This part joins a toy boxer's pelvis to its torso and carries the waist pivot. 60,000 a year, used indoors with wet hands.

Datum: the waist axis where it meets the pelvis's flat rear face. Seen from behind, x is right and z up; depth is positive backward.

- Pelvis: 3 mm holes, 3.6 deep, at (5.5, −24), (−5.5, −24) and (0, −31.5). The first is round; the others are slots pointing at it, 0.4 longer. The pelvis's top is at z −19.2.
- Torso: its stub turns here, 7.8 mm tapering to 7.5, from depth −4 to +7.8. A pin's head, 9.6 mm across, sits on the stub's end and keeps it in. The torso's back sweeps at depth −4.
- Stop the torso at 20.7° each way. Its lugs then present faces 10 to 15 mm above the axis, 2 to 2.7 mm off centre, at depth −4 to −0.4.
- A hose bracket's two 3 mm pegs, 3.8 long, enter from behind at (±3.5, −18).
- Worst load: a rod pushes the torso up with 71 N, 14.5 mm ahead of the datum face and, at the stop, at x +10.3.

The rod's push lies well ahead of the plate, so bending of the neck between pelvis and waist decides the shape. 71 N at about 14.8 mm gives 1,050 N mm. A 4 mm plate with its rear pocket would see about 70 MPa, too much for ABS. Two ribs, 2.4 mm thick and 3.65 deep, therefore run down the front from the hub almost to the pelvis. They raise the section to about 46 mm³ and bring bending down to 23 MPa. They end 0.35 mm short of the torso's back. At the stop the rod also pushes 10.3 mm to one side: 730 N mm on about 190 mm³ adds 4 MPa, and the direct pull adds 1 MPa. The neck then sees 28 MPa, which ABS bears.

The hub is 12.5 mm across and 11.3 long, with a tapered bore that starts at 8 mm and follows the stub's draft. Above it stands a tapered tongue, 15 mm high from the axis, whose flanks meet the torso's lugs. To hold the same 730 N mm, a lug presses on its tip with about 50 N, which puts 16 MPa on its root.

Three pegs with crush ribs press into the pelvis. Everything points along one pull, so the piece is injection moulded in ABS without side cores. Pockets in the back thin the heavy areas.

The model, in FreeCAD:

```python
"""Pelvis frame. Here x is the brief's x, y is its z plus 96, and z is its depth."""

import math
import FreeCAD as App
import Part
from FreeCAD import Vector

DRAFT = 0.8
EASE, CRUSH = 0.05, 0.2  # a peg's shank is under its hole, and its four crush ribs are over it
LAND, TIGHT_SMALL = 1, 0.04  # only a short land at its root is over the hole all round; a thumb presses a peg home with about 45 N
RIB_PITCH = 0.5  # the pitch of the two ribs that bear on each flank of a peg in a slot
END_PLAY = 0.25
LEAD_IN, SEAT = 0.35, 2.3
PEG = 3
PEG_LENGTH = 3.3
AXLE, AXLE_LENGTH = 8, 11.8  # the waist's bore, and the length of the torso's stub
HIP_Y = 9
PELVIS_DEPTH = 17
FRAME_Y, FRAME_THICK = HIP_Y + PELVIS_DEPTH, 4
FRAME_PEGS = [(5.5, 72), (-5.5, 72), (0, 64.5)]
FRAME_OUTLINE = [(8, 60.5, 2), (19, 62, 4), (22.5, 76, 3), (20, 82, 2), (8, 83, 3), (4.5, 97, 1)]
FRAME_HUB, FRAME_RIB, FRAME_RIB_THICK = 12.5, [(4, 94), (7.4, 78.2)], 2.4  # the waist's hub, and a rib from it down to the pelvis, on the frame's front
WAIST_Z = 96
WAIST_TONGUE = [(4, 0), (2, 15)]  # a flank of the tongue that stops the lean, from the waist's axis
BRACKET_Z = 78
BRACKET_PEG = 3.5
SPINE_Y = 18


def shank(size, end):
    """The profile of a peg in a hole of this size: tight as far as a land past the hole's mouth, and eased from there on."""
    tight = size + TIGHT_SMALL
    return [(0, tight), (LAND, tight), (LAND + 0.1, size - EASE), (end, size - EASE)]


def polar(radius, angle, centre=(0, 0)):
    return (centre[0] + radius * math.cos(math.radians(angle)), centre[1] + radius * math.sin(math.radians(angle)))


def heading(a, b):
    return math.degrees(math.atan2(b[1] - a[1], b[0] - a[0]))


SLOPE = math.tan(math.radians(DRAFT))
UP = Vector(0, 0, 1)


def closed(arcs):
    edges = []
    for arc, after in zip(arcs, arcs[1:] + arcs[:1]):
        if len(arc) == 3:
            edges.append(Part.Arc(*arc).toShape())
        edges.append(Part.LineSegment(arc[-1], after[0]).toShape())
    return Part.Wire(edges)


def anticlockwise(points):
    area = sum(a[0] * b[1] - a[1] * b[0] for a, b in zip(points, points[1:] + points[:1]))
    return points if area >= 0 else points[::-1]


def poly(corners):
    """A polygon through corners (x, y) or (x, y, radius)."""
    corners = anticlockwise(list(corners))
    points = [Vector(c[0], c[1], 0) for c in corners]
    ways = [(b - a).normalize() for a, b in zip(points, points[1:] + points[:1])]

    def wire(inset):
        moved = []
        for k, point in enumerate(points):
            a, b = (Vector(-way.y, way.x, 0) for way in (ways[k - 1], ways[k]))
            moved.append(point + (a + b) * (inset / (1 + a.dot(b))))
        arcs = []
        for k, (corner, point) in enumerate(zip(corners, moved)):
            if len(corner) < 3 or not corner[2]:
                arcs.append([point])
                continue
            a, b = ways[k - 1], ways[k]
            turn = math.atan2(a.cross(b).z, a.dot(b))
            radius = max(corner[2] - inset * math.copysign(1, turn), 0.15)
            room = 0.49 * min((point - moved[k - 1]).Length, (moved[(k + 1) % len(moved)] - point).Length)
            run = min(radius * math.tan(abs(turn) / 2), room)
            arcs.append([point - a * run, point + (b - a).normalize() * (run * math.tan(abs(turn) / 4)), point + b * run])
        return closed(arcs)
    return wire


def paired(half):
    """Corners of the +x half, and their mirror image."""
    return [*half, *((-c[0], *c[1:]) for c in reversed(half))]


def both(places):
    return [(side * x, y) for x, y in places for side in (1, -1)]


def disc(centre, diameter):
    return lambda inset: Part.Wire([Part.makeCircle(diameter / 2 - inset, Vector(centre[0], centre[1], 0))])


def belt(*circles):
    """The outline that a belt takes round circles (x, y, radius)."""
    circles = anticlockwise(list(circles))
    normals = [heading(a, b) - math.degrees(math.acos((a[2] - b[2]) / math.dist(a[:2], b[:2]))) for a, b in zip(circles, circles[1:] + circles[:1])]

    def wire(inset):
        arcs = []
        for k, (x, y, radius) in enumerate(circles):
            sweep = (normals[k] - normals[k - 1]) % 360
            arcs.append([Vector(*polar(radius - inset, normals[k - 1] + sweep * part, (x, y)), 0) for part in (0, 0.5, 1)])
        return closed(arcs)
    return wire


def lofted(levels):
    """A solid through levels (z, outline, inset)."""
    return Part.makeLoft([outline(inset).translated(Vector(0, 0, z)) for z, outline, inset in levels], True, True)


def pad(outline, z0, z1, edge=0.0, root=None):
    """A drafted extrusion, widest at the parting if it crosses it and else at z0; edge chamfers its free ends."""
    root = (0 if z0 * z1 < 0 else z0) if root is None else root
    steps = [(root, 0)]
    for z in {z0, z1} - {root}:
        run = abs(z - root)
        steps += [(z - math.copysign(edge, z - root), SLOPE * (run - edge)), (z, SLOPE * run + edge)] if 0 < edge < run else [(z, SLOPE * run)]
    return lofted([(z, outline, inset) for z, inset in sorted(steps)])


def pocket(outline, mouth, floor):
    return pad(outline, mouth, floor, root=mouth)


def window(outline, z0, z1, waist=0.0):
    """A cut right through, narrowest at the waist, where the mould's halves meet."""
    return lofted([(z, outline, -SLOPE * abs(z - waist)) for z in sorted({z0, waist, z1})])


def revolved(profile):
    """A solid about the z axis through (z, diameter)."""
    points = [(profile[0][0], 0), *((z, d / 2) for z, d in profile), (profile[-1][0], 0)]
    outline = Part.makePolygon([Vector(r, 0, z) for z, r in points + points[:1]])
    return Part.Face(outline).revolve(Vector(0, 0, 0), UP, 360)


def peg(size, length, slot=False):
    """A peg up the z axis, with four crush ribs, ramped at the end that enters first. For a slot along y, two face each flank."""
    tip, half = (size + CRUSH) / 2, RIB_PITCH / 2
    flank = [(tip - 2 * CRUSH, -half - 2 * CRUSH), (tip, -half), (tip - half, 0), (tip, half), (tip - 2 * CRUSH, half + 2 * CRUSH)]
    section = poly(paired(flank) if slot else [polar(tip, 90 * k) for k in range(4)])
    end = length - LEAD_IN - 0.05
    ribs = lofted([(0, section, 0), (end - 0.6, section, 0), (end, section, CRUSH)])
    core = revolved([*shank(size, length - LEAD_IN), (length, size - 2 * LEAD_IN)])
    if slot:
        core.rotate(Vector(0, 0, 0), UP, heading((0, 0), (tip, half)))  # the seam lies under a rib
    return core.fuse(ribs).removeSplitter()


def pegs(places, datum):
    """Pegs down from z = 0. Only the datum's hole is round: the others are slots that point at it, so that the two mouldings may shrink unlike."""
    made = []
    for place in places:
        slot = place != datum
        shape = peg(PEG, PEG_LENGTH, slot)
        turn = App.Rotation(UP, heading(datum, place) if slot else 0)
        shape.Placement = App.Placement(Vector(*place, 0), turn * App.Rotation(Vector(1, 1, 0), 180))
        made.append(shape)
    return made


def holes(places, mouth, floor, size=PEG):
    """Holes with a lead-in and a straight seat; beyond the seat they narrow by the draft."""
    way, beyond = math.copysign(1, floor - mouth), abs(floor - mouth) - LEAD_IN - SEAT
    profile = [(mouth, size + LEAD_IN), (mouth + way * LEAD_IN, size), (floor - way * beyond, size), (floor, size - 2 * SLOPE * beyond)]
    return [revolved(profile).translated(Vector(*place, 0)) for place in places]


boss = SPINE_Y + 4 + END_PLAY - FRAME_Y
end = boss + AXLE_LENGTH - 2 * END_PLAY
screws = both([(18.5, 78), (16.5, 65.5)])
brackets = both([(BRACKET_PEG, BRACKET_Z)])

hub = pad(disc((0, WAIST_Z), FRAME_HUB), boss, end, edge=0.5)
hub.rotate(Vector(0, WAIST_Z, 0), UP, 90)  # the seam lies in the tongue

part = pad(poly(paired(FRAME_OUTLINE)), 0, FRAME_THICK, edge=0.5)
for added in (
    [hub],
    [pad(poly(paired([(x, WAIST_Z + up) for x, up in WAIST_TONGUE])), boss + 0.1, 0.5)],
    [pad(belt(*((side * x, z, FRAME_RIB_THICK / 2) for x, z in FRAME_RIB)), 0, boss + 0.1) for side in (1, -1)],
    [pad(disc(place, 7), -2.5, FRAME_THICK + 1.5, edge=0.5) for place in screws],
):
    part = part.fuse(added).removeSplitter()

for removed in (
    [window(disc(place, 3.4), -3, 6) for place in screws],
    [pocket(poly([(side * x, z, 0.8) for x, z in ((8.5, 63), (12, 63.5), (13.5, 70), (18.5, 71.5), (13.5, 76), (13.5, 80.5), (8.5, 81))]), FRAME_THICK, 1.4) for side in (1, -1)],
    [pocket(poly(paired([(7.2, 62.2, 0.6), (7.2, 69, 0.6), (2.8, 69, 0.6), (2.8, 73.2, 0.6)])), FRAME_THICK, 1.6)],
    [pocket(poly(paired([(6, 82, 0.8), (4.2, 89.2, 0.8)])), FRAME_THICK, 1.6)],
    [pocket(disc((0, WAIST_Z), AXLE), boss, end)],
    holes(brackets, FRAME_THICK, 0.8),
    [pocket(disc(place, PEG + 1), 0, 0.8) for place in brackets],
):
    part = part.cut(removed)

part = part.fuse(pegs(FRAME_PEGS, FRAME_PEGS[0])).removeSplitter()

result = part
Part.show(result)
```
